- Left half of a link in a toy scorpion's arched tail.
- Datum: the joint to the link before; x along this link, y toward the inside of the arch, z to the left. Closes on z = 0.
- Link before: a ball 19.6 mm across at the datum, with 3.2 mm pins along z that end at z ±11.5. Behind it, at x -4, stands a conical stop 21.6 mm across.
- Link after: joint at (51, 8.8), bent a further 32.5° inward. Its collar is 22 mm outside and 19 inside, with 3.4 mm pin holes, and begins 4 mm before the joint.
- Each joint has 8° of play, and stops firmly at both ends of it.
- Right half: six-sided holes, 2.4 mm over the flats for the first 2.9 mm, at (15, 1.5), (29, -5.5) and (29, 8.5).
- Load: about 35 g of tail beyond it, and a child's hands.
- Assembly by hand, without tools.
- 60,000 a year.

Joints that a child closes by hand need no loose pins if each link shuts round the one before. So the link is split lengthwise, and pins, pegs and holes all point along z. The mould then opens without slides.

The rear end is a collar 23 mm outside and 20 inside, which leaves 0.4 mm of play round the ball, with a 3.4 mm hole for the pin. The front end is a hollow ball of 18.6 mm with its own 3.2 mm pin, flush with the next collar at z 11.

Between barrel and ball, three stepped ribs turn the corner of 32.5°. The last is slightly conical: the next collar's edge meets it at either end of the 8°, so the tail's weight rests on a short stretch of that edge, where the halves meet, as well as on the pins.

The body is a barrel 32 mm across with 1.5 mm ABS walls, light enough for a tail carried high. Three pegs of 2.5 mm hold the halves together.

The model, in build123d:

```python
"""Segment 2 left."""

import math
from build123d import *

LIMB_WALL = 1.5
PLAY = 0.2                      # on the diameter of moulded running fits
PEG_HOLE, PEG, PEG_LONG, PEG_BOSS = 2.4, 2.5, 2.9, 4.8          # round pegs pressed into six-sided holes; the core pins are tuned at try-out
LINE = 0.25                     # depth of panel lines; those on this barrel are cut 0.1 deeper
LEVER_THICK = 4
LEVER_W = 9
TAIL_BASE_PEGS = (14, 31)
CLAMP_PEGS = [(10, 9), (31, 9)]      # this and the three lines above serve only link 0, the tail's base, which grips a lever
TAIL = [(35, (56, 4), 23.5, 18), (33.5, (50, 8.8), 23, 32.5), (32, (51, 8.8), 22, 32.5), (30, (46.5, 7.8), 21, 32.5), (28, (42.5, 7.5), 20, 37)]
TAIL_PLAY, TAIL_PIN, COLLAR_LIP = 8, 3.2, 4


def pairs(spots):
    """Each spot and its twin across the middle."""
    return [(p[0], s * p[1], *p[2:]) for p in spots for s in ((1, -1) if p[1] else (1,))]


def polar(r, degrees, about=(0, 0)):
    return about[0] + r * math.cos(math.radians(degrees)), about[1] + r * math.sin(math.radians(degrees))


def inset(outline, d):
    """The outline with every side moved inward by d."""
    points = [Vector(*p) for p in outline]
    turn = math.copysign(1, sum(a.cross(b).Z for a, b in zip(points, points[1:] + points[:1])))
    normals = [Vector(0, 0, turn).cross(b - a).normalized() for a, b in zip(points, points[1:] + points[:1])]
    moved = [p + (normals[i - 1] + normals[i]) * (d / (1 + normals[i - 1].dot(normals[i]))) for i, p in enumerate(points)]
    return [(p.X, p.Y) for p in moved]


def rounded(outline, r=0.0, z=0.0):
    """A closed wire through the outline; r is the radius of all corners, or of each."""
    points, runs = [Vector(*p, z) for p in outline], []
    for i, p in enumerate(points):
        radius, a, b = r[i] if isinstance(r, (tuple, list)) else r, points[i - 1] - p, points[(i + 1) % len(points)] - p
        half = math.radians(a.get_angle(b)) / 2
        leg = min(radius / math.tan(half), 0.45 * a.length, 0.45 * b.length)
        middle = (a.normalized() + b.normalized()).normalized() * (leg * (1 - math.sin(half)) / math.cos(half)) if radius else None
        runs.append((p + a.normalized() * leg, p + middle, p + b.normalized() * leg) if radius else (p,))
    edges = []
    for run, after in zip(runs, runs[1:] + runs[:1]):
        edges += [Edge.make_three_point_arc(*run)] if len(run) > 1 else []
        edges.append(Edge.make_line(run[-1], after[0]))
    return Wire(edges)


def prism(outline, z0, z1, r=0.0, draft=1.0):
    """A drafted extrusion: the outline lies at its root z0 and shrinks toward z1."""
    if not draft:
        return Solid.extrude(Face(rounded(outline, r, z0)), (0, 0, z1 - z0))
    return Solid.make_loft([rounded(outline, r, z0), rounded(inset(outline, abs(z1 - z0) * math.tan(math.radians(draft))), r, z1)], True)


def oblong(x0, x1, y0, y1):
    return [(x0, y0), (x1, y0), (x1, y1), (x0, y1)]


def block(x0, x1, y0, y1, z0, z1, r=0.0, draft=1.0):
    return prism(oblong(x0, x1, y0, y1), z0, z1, r, draft)


def brick(x0, x1, y0, y1, z0, z1):
    return block(x0, x1, y0, y1, z0, z1, draft=0)


def rib(x0, x1, y0, y1, z0, z1, draft=0.6):
    """A drafted wall that has these sizes at its free end z1."""
    return prism(oblong(x0, x1, y0, y1), z1, z0, draft=-draft)


def post(x, y, z0, z1, d, draft=1.0):
    """A boss, or a core pin, of diameter d at its free end z1."""
    at, long = Plane((x, y, z0), x_dir=(0.6, 0.8, 0), z_dir=(0, 0, z1 - z0)), abs(z1 - z0)
    return Solid.make_cone(d / 2 + long * math.tan(math.radians(draft)), d / 2, long, at) if draft else Solid.make_cylinder(d / 2, long, at)


def pin(x, y, z0, z1, d, lead=0.0):
    """A cylinder, with a lead-in chamfer at its end z1."""
    if not lead:
        return post(x, y, z0, z1, d, 0)
    long = abs(z1 - z0)
    return Plane((x, y, z0), x_dir=(0, 0, z1 - z0), z_dir=(0.6, 0.8, 0)) * turned([(0, 0), (0, d / 2), (long - lead, d / 2), (long, d / 2 - lead), (long, 0)])


def turned(profile, r=0.0):
    """A profile (x, radius) revolved about X."""
    radii = [r if p[1] else 0 for p in profile] if not isinstance(r, (tuple, list)) else r
    return Solid.revolve(Plane((0, 0, 0), x_dir=(1, 0, 0), z_dir=(0, 0.8, 0.6)) * Face(rounded(profile, radii)), 360, Axis.X)


def sunk(profile, d):
    """A turned profile with its surface moved inward by d; its ends stay on the axis."""
    return [(x, max(y, 0) if p[1] else 0) for (x, y), p in zip(inset(profile + [(x, -y) for x, y in profile[-2:0:-1]], d), profile)]


def ball(x, y, z, d):
    return Plane((x, y, z), x_dir=(0.6, 0.8, 0), z_dir=(0, 0, 1)) * Solid.make_sphere(d / 2)


def half(side, z=0.0):
    return brick(-150, 150, -150, 150, z, z + side * 150)


def one(shape):
    """The result of a boolean as one shape."""
    return Compound(shape) if isinstance(shape, list) else shape


def less(shape, *tools):
    return one(shape.cut(*tools))


def common(a, b):
    return one(a.intersect(b))


def frame(outline, z0, z1, r=0.0, wide=0.6):
    """A panel line round an outline."""
    inner = [max(each - wide, 0) for each in (r if isinstance(r, tuple) else [r] * len(outline))]
    return less(prism(outline, z0, z1, r, 0), prism(inset(outline, wide), z0, z1, inner, 0))


def hoop(x, y, z0, z1, d, wide=0.6):
    return less(pin(x, y, z0, z1, d), pin(x, y, z0, z1, d - 2 * wide))


def pegs(spots, side, z=0.0):
    """Pegs that stand out of the half on that side."""
    return [pin(x, y, z + side, z - side * PEG_LONG, PEG, 0.3) for x, y in spots]


def six_sided(profile):
    """A peg's hole along Z, through (z, half its width over the flats). The round peg touches only the six flats, and crushes them."""
    return Solid.make_loft([Wire.make_polygon([(*polar(r / math.cos(math.radians(30)), 15 + 60 * k), z) for k in range(6)]) for z, r in profile], True)


def sockets(spots, side, deep, z=0.0):
    """Holes for pegs in the half on that side: a straight seat with a lead-in, cored on to the wall."""
    seat, r = PEG_LONG, PEG_HOLE / 2
    hole = six_sided([(-1, r + 0.4), (-0.1, r + 0.25), (0.3, r), (seat, r), (deep, r - 0.02 * (deep - seat))])
    return [Plane((x, y, z), z_dir=(0, 0, side)) * hole for x, y in spots]


def next_pin(k):
    """Where link k carries the next: x along the link, y toward the inside of the arch."""
    _, (along, inward), _, bend = TAIL[k]
    return Pos(along, inward) * Rot(0, 0, bend)


def collar(d, depth=0.0):
    """The short tube that closes round the ball of the link before."""
    return turned([(-COLLAR_LIP - 0.55, 0), (-COLLAR_LIP + 0.08, d / 2 - depth), (6, d / 2 - depth), (6, 0)])


def collar_bore(d, end=5.5, more=0.0):
    return turned([(-6, 0), (-6, d / 2 - LIMB_WALL + more), (end, d / 2 - LIMB_WALL + more), (end + 0.5, 0)])


def barrel(k, depth=0.0):
    d, (along, _), _, _ = TAIL[k]
    r, x0, x1 = d / 2, 3 if k else 4.5, along - 11
    waist = x0 + 0.38 * (x1 - x0)
    groove = [(waist, r)] if depth else [(waist - 0.4, r), (waist, r - 0.35), (waist + 0.4, r)]
    profile = [(x0 - 0.6, 0), (x0 + 0.2, r - 1.2), *groove, (x1 - 0.4, r - 1.5), (x1 + 0.6, 0)]
    return Pos(0, 1.5 * bool(k)) * turned(sunk(profile, depth), [0, 1 * (not depth), *[0] * len(groove), 1 * (not depth), 0])


def tail_neck(k, depth=0.0):
    """Three ribs that turn the corner, and the ball. The last rib's cone is the next link's stop, both ways."""
    _, _, d, bend = TAIL[k]
    r, slope = d / 2, math.tan(math.radians(TAIL_PLAY / 2))
    corner = Pos((next_pin(k) * Pos(-COLLAR_LIP, r)).position)
    places = [corner * Rot(0, 0, bend * f) * Pos(0, -r) for f in (0.3, 0.6)] + [next_pin(k) * Rot(0, 0, -TAIL_PLAY / 2) * Pos(-COLLAR_LIP - 0.03, 0)]
    disc = lambda q, long: turned([(-long - 0.5, 0), (-long, q - depth), (-depth - (q - depth) * slope, q - depth), (-depth, 0)])
    return [at * disc(r + more, 7.5 + depth * f) for at, more, f in zip(places, (0.1, -0.3, -0.7), (2.5, 1 if k else 2, 1))] + [next_pin(k) * ball(0, 0, 0, d - 2 * LIMB_WALL - 0.4 - 2 * depth)]


def tail_pegs(k):
    return [(x, 0) for x in TAIL_BASE_PEGS] + pairs(CLAMP_PEGS) if not k else [(15, 1.5), (TAIL[k][1][0] - 22, 1.5 - 7), (TAIL[k][1][0] - 22, 1.5 + 7)]


def lever_slot(end=7.5):
    return brick(0, end, -LEVER_W / 2 - 0.1, LEVER_W / 2 + 0.1, 0.05 - LEVER_THICK / 2, LEVER_THICK / 2 - 0.05)


def lever_clamp():
    """Ribs in each half of the base that bear on the lever's face, along it and across it, and flank its edges"""
    ribs = [rib(0, TAIL_BASE_PEGS[1] + 4.5, -0.6, 0.6, 20, -1)] + [rib(x - 0.6, x + 0.6, -y, y, 20, -1) for x, y in CLAMP_PEGS]
    return [less(each, lever_slot(40)) for each in ribs]


k = 2
with_pegs = True

d, (along, _), ahead, _ = TAIL[k]
x1, spots = along - 11, tail_pegs(k)
inside = [post(x, y, 20, -1, 3.6 if with_pegs and (k or y) else PEG_BOSS) for x, y in spots] + ([] if k else lever_clamp())
lines = [frame([(0.38 * x1 + 3.3, 0.15 * d), (x1 - 4, 0.28 * d), (x1 - 4, 0.42 * d), (0.38 * x1 + 3.3, 0.42 * d)], 3, 25), pin(x1 - 7, 0.35 * d, 3, 25, 1.6)]
# The plate along the back starts at the waist, and ends in a riveted tab
back = [(0.38 * x1 + 2, -30), (0.38 * x1 + 2, 1.5 - 0.37 * d), (x1 - 7, 1.5 - 0.36 * d), (x1 - 7, 1.5 - 0.18 * d), (x1 + 5, 1.5 - 0.18 * d), (x1 + 5, -30)]
lines += [common(frame(back, 3, 25, (0, 0, 0, 2, 0, 0)), brick(0.38 * x1 + 2.8, x1 - 1.6, -20, 0, 0, 30)), hoop(x1 - 4, 1.5 - 0.27 * d, 3, 25, 2.6)]
with BuildPart() as shell:
    add(barrel(k))
    add([less(line, barrel(k, LINE + 0.1)) for line in lines], mode=Mode.SUBTRACT)
    add(tail_neck(k) + ([collar(TAIL[k - 1][2])] if k else []))
    add(next_pin(k) * pin(0, 0, 5, ahead / 2, TAIL_PIN, 0.3))
    add(less(barrel(k, LIMB_WALL).fuse(*tail_neck(k, LIMB_WALL)), *inside), mode=Mode.SUBTRACT)
    add(half(-1), mode=Mode.SUBTRACT)
    add([collar_bore(TAIL[k - 1][2]), pin(0, 0, -20, 20, TAIL_PIN + PLAY)] if k else [lever_slot()], mode=Mode.SUBTRACT)
    add(pegs(spots, 1) if with_pegs else sockets(spots, 1, d / 2 - (4 if k else 6)), mode=Mode.ADD if with_pegs else Mode.SUBTRACT)

result = shell.part
```
